This is the central frame of a toy quadcopter. Datum: midway between the rotors, x ahead, z = 0 at the guard shell's foot. Sizes in mm.

- Four carbon tubes, 2.5 square, bore 1.5, lie on the diagonals at z -2.5. Inner ends 17.2 out; upright 1.3 holes 20.4 out. Two 0.6 leads leave each bore; their plug, 4.3 x 2.8, passes up through the frame.
- A battery tray clamps the tubes from below, out to 26. Its pilots for 1.4 screws: 20.4 out, 3 either side of each diagonal, and (0, 20).
- A cell 20 wide slides in from the rear, directly under z -2.5.
- Shell bosses, 3 across: (±5, ±25), screwed from below.
- Circuit board holes: (±5.4, ±10.7), 1.2 screws; pins reach 1 below the board.
- A 6.6 x 4.4 battery socket passes down through the frame.
- Landing: 8 N up on each of the four arms, 70.4 out, against 32 N at the centre.
- 50,000 a year.

The landing moment decides the form: 8 x 70.4 = 563 N mm near the centre. A 1 mm plate alone can't carry that, so a rib runs along each diagonal. With the plate it is 7.3 mm deep and about 2.2 mm thick, which gives 563 / 19.5 = 29 MPa. ABS yields at about 40.

The plate's underside is flat and serves as the cell's roof. Each tube lies in a half channel 2.6 mm wide, with small ribs that crush on it and hold it while the tray goes on. A peg 0.42 mm high enters the tube's hole and stops short of the bore. A ramp at the channel's end leads the wires down and out.

The board's posts end at z 6.4: the ribs reach 4.8 and the pins need 1, which leaves 0.6 mm. Cups locate the shell's bosses. Two vents of 18 x 5 mm pass the socket and the motor plugs.

Everything draws up or down, so an injection mould without slides makes it.

The model, in CadQuery:

```python
"""Hub."""

import math
import cadquery as cq

ROTOR_XY = 44  # each rotor axis from the two centre planes
ROTOR_R = ROTOR_XY * math.sqrt(2)
BOOM_Z = 23.3
RIM_Z = 25.8  # the shell's foot over the ground; the hub is drawn with its z = 0 there
ARMS = [(45, 18, -1), (-45, 36, 1), (-135, 115, -1), (135, 78, 1)]
LEAD_IN = 0.3
SHELL_SCREW_X, SHELL_SCREW_Y = 5, 25
SHELL_BOSS_D = 3
BOOM_W, BOOM_BORE, BOOM_LENGTH = 2.5, 1.5, 39
BOOM_HOLE_AT = 3.2
BOOM_END = 6  # from the motor's axis
BOOM_START = ROTOR_R - BOOM_END - BOOM_LENGTH
SOCKET_BORE = 2.6
SOCKET_GRIP = 2.42
SOCKET_RIB_R = 0.25
LEAD_WAY_W = 1.5
HUB_WALL, HUB_DRAFT = 1, 1
SEAM_Z = BOOM_Z - RIM_Z
CLAMP_GAP = 0.1  # the screws draw it shut on the booms
ARM_ROOT = BOOM_START - HUB_WALL
ARM_END = 26
ARM_W = 10
CHANNEL_W = 4.8
PEG_D, PEG_H = 1.25, 0.42  # a peg of each half stands in the boom's cross hole
LEAD_RAMP_L = 2  # the motor's leads come down it out of the boom's bore
CHANNEL_RIBS = (BOOM_START + 1, ARM_END - 1)  # crush ribs hold each tube while the battery tray goes on
CLAMP_R = BOOM_START + BOOM_HOLE_AT
CLAMP_PITCH = 6
CLAMP_BOSS_D = 3.4
SPAR_T, SPAR_TOP, SPAR_END, SPAR_RAMP = 2.3, 4.8, 23.5, 3  # a rib from arm to arm
EAR_X, EAR_Y, HUB_FRONT, HUB_REAR = 7.6, 27.8, 20.1, -19.5
CUP_D, CUP_H = 5, 1.2  # pilots of the shell's bosses
POST_X, POST_Y, POST_D, POST_H, POST_PILOT = 5.4, 10.7, 3, 6.4, 4
VENT_Y, VENT_L, VENT_W = 15, 18, 5  # the arms' plugs and the battery socket pass through them
HORN_Y, HORN_W, HORN_L, HORN_RISE = 7.5, 4, 5.5, 1.6  # they lead the cell in under the plate
JAW_Y = 20
PILOT_12 = 1
CLEAR_14 = 1.6
DIAGONALS = [cq.Location((0, 0, 0), (0, 0, 1), heading) for heading, _, _ in ARMS]
CLAMP_SCREWS = [
    (diagonal * cq.Location((CLAMP_R, side * CLAMP_PITCH / 2, 0))).toTuple()[0]
    for diagonal in DIAGONALS
    for side in (1, -1)
] + [(0, JAW_Y, 0)]


def at_each(points, part):
    """Copies of a part at the points or locations on a workplane's stack."""
    shape = part.val()
    return points.eachpoint(lambda loc: shape.moved(loc))


def on_diagonals(part):
    """Copies of a part, drawn along +x, on the four diagonals."""
    return at_each(cq.Workplane("XY").pushPoints(DIAGONALS), part)


def boom_channels():
    """Half the room for each boom, above the seam, with a lead-in, round its peg and crush ribs."""
    half, depth = SOCKET_BORE / 2, BOOM_W / 2
    flank = [(half, depth), (half + 0.02, LEAD_IN + CLAMP_GAP), (half + LEAD_IN, 0)]
    peg = cq.Solid.makeCone(PEG_D / 2 - 0.05, PEG_D / 2, PEG_H, cq.Vector(CLAMP_R, 0, depth - PEG_H))
    rib = (
        cq.Workplane("XZ")
        .polyline([
            (0, LEAD_IN),
            (SOCKET_RIB_R / 3, LEAD_IN),
            (SOCKET_RIB_R, 2 * LEAD_IN),
            (SOCKET_RIB_R, 2 * LEAD_IN + depth),
            (0, 2 * LEAD_IN + depth),
        ])
        .close()
        .revolve(360, (0, 0), (0, 1))
    )
    rib_points = [(r, side * (SOCKET_GRIP / 2 + SOCKET_RIB_R)) for r in CHANNEL_RIBS for side in (1, -1)]
    channel = (
        cq.Workplane("YZ")
        .workplane(offset=BOOM_START)
        .polyline(flank + [(-y, z) for y, z in flank[::-1]])
        .close()
        .extrude(ARM_END - BOOM_START)
        .cut(cq.Workplane(obj=peg))
        .cut(at_each(cq.Workplane("XY").pushPoints(rib_points), rib))
        .translate((0, 0, SEAM_Z))
    )
    return on_diagonals(channel)


def hub_lead_ways():
    """A ramp in the end wall of each channel, which leaves the boom's whole bore open and leads the wires down under the plate."""
    ramp = (
        cq.Workplane("XZ")
        .polyline([(BOOM_START - LEAD_RAMP_L, SEAM_Z), (BOOM_START, SEAM_Z), (BOOM_START, SEAM_Z + BOOM_BORE / 2)])
        .close()
        .extrude(LEAD_WAY_W / 2, both=True)
    )
    return on_diagonals(ramp)


def hub_spars():
    """A rib along each diagonal, which carries one boom's moment across to the opposite one, with the plate as its flange."""
    foot = SEAM_Z + HUB_WALL
    spar = (
        cq.Workplane("XY", origin=(0, 0, foot))
        .rect(2 * SPAR_END, SPAR_T)
        .extrude(SPAR_TOP - foot, taper=HUB_DRAFT)
        .faces(">Z")
        .edges("|Y")
        .chamfer(SPAR_RAMP)
    )
    return [spar.rotate((0, 0, 0), (0, 0, 1), heading) for heading in (45, -45)]


def hub_horns():
    """Two lips that rise from the plate's rear edge. A fingertip passes between them."""
    tip = (HUB_REAR - HORN_L, SEAM_Z + HORN_RISE)
    return (
        cq.Workplane("XZ", origin=(0, -HORN_Y, 0))
        .polyline([(HUB_REAR, SEAM_Z), (HUB_REAR, SEAM_Z + HUB_WALL), (tip[0], tip[1] + HUB_WALL), tip])
        .close()
        .extrude(HORN_W / 2, both=True)
        .mirror("XZ", union=True)
    )


def make_hub():
    """The plate, whose flat underside is the roof of the battery bay."""
    near, far = ((ARM_END + side * ARM_W / 2) / math.sqrt(2) for side in (-1, 1))
    left = [
        (HUB_FRONT, near - far + HUB_FRONT), (far, near), (near, far), (EAR_X, EAR_Y),
        (-EAR_X, EAR_Y), (-near, far), (-far, near), (HUB_REAR, near - far - HUB_REAR),
    ]
    plate_z = SEAM_Z + HUB_WALL
    vents = (
        cq.Workplane("XY", origin=(0, 0, SEAM_Z))
        .rarray(1, 2 * VENT_Y, 1, 2)
        .rect(VENT_L, VENT_W)
        .extrude(HUB_WALL)
        .edges("|Z")
        .fillet(1.5)
    )
    hub = (
        cq.Workplane("XY", origin=(0, 0, SEAM_Z))
        .polyline(left + [(x, -y) for x, y in left[::-1]])
        .close()
        .extrude(HUB_WALL)
        .cut(vents)
    )

    # roofs over the booms, with their end flanges and the pads under the screws
    roof = (
        cq.Workplane("XY", origin=(0, 0, plate_z))
        .moveTo((ARM_ROOT + ARM_END) / 2, 0)
        .rect(ARM_END - ARM_ROOT, CHANNEL_W)
        .extrude(-plate_z)
    )
    flange = (
        cq.Workplane("XY", origin=(0, 0, plate_z))
        .moveTo(ARM_END - HUB_WALL / 2, 0)
        .rect(HUB_WALL, ARM_W)
        .extrude(-plate_z)
    )
    pads = (
        cq.Workplane("XY", origin=(0, 0, plate_z))
        .pushPoints(CLAMP_SCREWS)
        .circle(CLAMP_BOSS_D / 2)
        .extrude(-plate_z)
    )
    screw_holes = cq.Workplane("XY").pushPoints(CLAMP_SCREWS).circle(CLEAR_14 / 2).extrude(SEAM_Z)
    hub = hub.union(on_diagonals(roof)).union(on_diagonals(flange)).union(pads).cut(screw_holes)

    for rib in [*hub_spars(), hub_horns()]:
        hub = hub.union(rib)
    hub = hub.cut(boom_channels()).cut(hub_lead_ways())

    # posts for the board
    post = (
        cq.Workplane("XZ")
        .polyline([
            (0, plate_z),
            (POST_D / 2 + 0.08, plate_z),
            (POST_D / 2, POST_H),
            (PILOT_12 / 2 + 0.2, POST_H),
            (PILOT_12 / 2, POST_H - 0.2),
            (PILOT_12 / 2, POST_H - POST_PILOT),
            (0, POST_H - POST_PILOT),
        ])
        .close()
        .revolve(360, (0, 0), (0, 1))
    )
    hub = hub.union(at_each(cq.Workplane("XY").rarray(2 * POST_X, 2 * POST_Y, 2, 2), post))

    # cups and screw holes for the shell
    cup = (
        cq.Workplane("XZ")
        .polyline([(0, plate_z), (CUP_D / 2, plate_z), (CUP_D / 2 - 0.05, CUP_H), (0, CUP_H)])
        .close()
        .revolve(360, (0, 0), (0, 1))
    )
    cup_bore = (
        cq.Workplane("XZ")
        .polyline([
            (0, SEAM_Z),
            (CLEAR_14 / 2, SEAM_Z),
            (CLEAR_14 / 2, 0),
            (SHELL_BOSS_D / 2 + 0.08, 0),
            (SHELL_BOSS_D / 2 + LEAD_IN, CUP_H),
            (0, CUP_H),
        ])
        .close()
        .revolve(360, (0, 0), (0, 1))
    )
    shell_screws = cq.Workplane("XY").rarray(2 * SHELL_SCREW_X, 2 * SHELL_SCREW_Y, 2, 2)
    return hub.union(at_each(shell_screws, cup)).cut(at_each(shell_screws, cup_bore))


result = make_hub()
```
